Design the bearing that carries a hatch latch's spindle through a 6 mm acrylic lid; five a year are needed. Take the lid's top as height 0. The lid has a 20.3 mm hole with two flats 18.3 apart. Under it a space 30 mm across is free down to −28. The spindle is 11.9 mm in diameter and carries its own O-ring at height −3. Its handle, 34 mm across at the hub, rests on the bearing's top at height 4. A 3 mm cross pin, 18 long, sits in the spindle at height −19.3, square to the hole's flats when latched. It opens by a quarter turn, counterclockwise seen from above, and must be stopped at both ends of it, against 2 N m from a hand. The latch pulls down with 50 N, about 21 mm off the spindle's axis. Rain, spray and brief immersion must not get past the lid.

The off-centre pull tilts the spindle with 50 × 0.021 = 1.05 N m, so the bearing should be long: 25 mm overall, far more than the lid's thickness. Acetal runs against stainless without grease and does not corrode. I turn it, then mill the flats and stops. A 34 mm head lies on the lid, with a face groove for a 24 × 2 O-ring. The body has an M20 × 1.5 thread, so a nut below clamps the lid even if the acrylic varies in thickness. Flats 18 apart stop it turning in the hole. The 12 mm bore has a tapered mouth that leads the spindle's O-ring in. At the lower end two quarter-round horns, 3.5 high, meet the cross pin after 90°. With 2 N m at a mean radius of 7.5 mm, each takes 133 N over a root of about 37 mm², or 4 MPa.

The model, in CadQuery:

```python
"""Latch housing. It carries the spindle in a long bore, clamps the lid whatever its thickness, and stops the quarter turn with two horns. The lid's top, height 0 in the brief, is at z = 131 here."""

import math
import cadquery as cq

LID_TOP = 131
HANDLE_R = 17
HOUSING_TOP = 135
HOUSING_END, HOUSING_THREAD, HOUSING_FLATS, HORN_H = 110, 20, 18, 3.5
HOUSING_SEAL = (24, 2)
LATCH_BORE = 12
LATCH_LEAD_IN = 0.8
SEAL_GROOVE = (2.7, 1.5)
LATCH_PIN = 3

SIDES = (-1, 1)
LATCH_MOUTH = LATCH_LEAD_IN / math.tan(math.radians(30))
HORN_FACE = LATCH_PIN / 2 + 0.02
HOUSING_GROOVE = [(sum(HOUSING_SEAL) + side * SEAL_GROOVE[0]) / 2 for side in SIDES]
HOUSING_OUTSIDE = [(HOUSING_THREAD / 2 - 1, HOUSING_END), (HOUSING_THREAD / 2, HOUSING_END + 1), (HOUSING_THREAD / 2, LID_TOP), (HANDLE_R, LID_TOP), (HANDLE_R, HOUSING_TOP)]

(inner, outer), r = HOUSING_GROOVE, HOUSING_THREAD / 2

body = (
    cq.Workplane("XZ")
    .polyline([*HOUSING_OUTSIDE, (LATCH_BORE / 2 + LATCH_LEAD_IN, HOUSING_TOP), (LATCH_BORE / 2, HOUSING_TOP - LATCH_MOUTH), (LATCH_BORE / 2, HOUSING_END)])
    .close()
    .revolve(360, (0, 0, 0), (0, 1, 0))
)

seal_groove = (
    cq.Workplane("XY", origin=(0, 0, LID_TOP))
    .circle(outer)
    .circle(inner)
    .extrude(SEAL_GROOVE[1])
)

flats = (
    cq.Workplane("XY", origin=(0, 0, HOUSING_END))
    .pushPoints([(0, side * (HOUSING_FLATS + r) / 2) for side in SIDES])
    .rect(2 * r, r)
    .extrude(LID_TOP - HOUSING_END)
)

result = body.cut(seal_groove).cut(flats)

# What is left between these two corners is the pair of horns
horn_gap = HANDLE_R + HORN_FACE
for x, y in [(-HANDLE_R, -HORN_FACE), (-HORN_FACE, -HANDLE_R)]:
    result = result.cut(
        cq.Workplane("XY", origin=(x, y, HOUSING_END))
        .box(horn_gap, horn_gap, HORN_H, centered=False)
    )
```
